- Closes the vacuum end of a ceramic insulator round the wire that runs through it.
- Insulator (datum: its end face): alumina neck, 3.26 mm across and 2.5 mm long, then a wider barrel. The neck can be metallised, which adds 0.05 mm to its diameter; some of it must stay bare next to the barrel.
- Wire: 1.3 mm, a thermocouple alloy whose oxides brazing filler does not wet.
- Earthed steel wall 4.05 mm from the wire's axis; keep 1.5 mm clear of it.
- Vacuum outside the cap, 1 bar inside. Up to 20 N along the wire. Bakes at 450 °C.
- Two joints, both vacuum-tight, 2,000 caps a year.

The two joints need different methods: brazing on the ceramic, welding on the wire. Kovar does both, and its expansion is close to alumina's. The cap is turned from bar.

The cup fits over the neck, so the metal lies outside the ceramic. Its 3.4 mm bore leaves 0.045 mm a side for filler once the neck is metallised. A depth of 2 mm leaves 0.5 mm of neck bare. The wall is 0.4 mm thick, so that it can give. With 20 N on the wire, the braze carries 20 / (π × 3.26 × 2) = 1 MPa.

The wire leaves through a nipple 1.5 mm long and 2.2 mm across, with a 1.35 mm bore that fits it closely. The laser weld runs round the nipple's end, 2 mm from the ceramic, where a 0.43 mm wall melts together with the wire.

At 4.2 mm outside, the cap stays 1.95 mm from the steel.

CAD program (FreeCAD, mm):

```python
"""Seal cap."""

import FreeCAD as App
import Part
from FreeCAD import Vector

CUP_D, CUP_BORE, CUP_DEPTH, CUP_FLOOR = 4.2, 3.4, 2, 0.5  # seal cap
NIPPLE_D, NIPPLE_BORE, NIPPLE_L = 2.2, 1.35, 1.5

bottom = Vector(0, 0, -CUP_FLOOR - NIPPLE_L)

cup = Part.makeCylinder(CUP_D / 2, CUP_FLOOR + CUP_DEPTH, Vector(0, 0, -CUP_FLOOR))
nipple = Part.makeCylinder(NIPPLE_D / 2, NIPPLE_L, bottom)
cap = cup.fuse(nipple)

cap = cap.cut(Part.makeCylinder(CUP_BORE / 2, CUP_DEPTH))
cap = cap.cut(Part.makeCylinder(NIPPLE_BORE / 2, NIPPLE_L + CUP_FLOOR + CUP_DEPTH, bottom))

result = cap.removeSplitter()
Part.show(result)
```
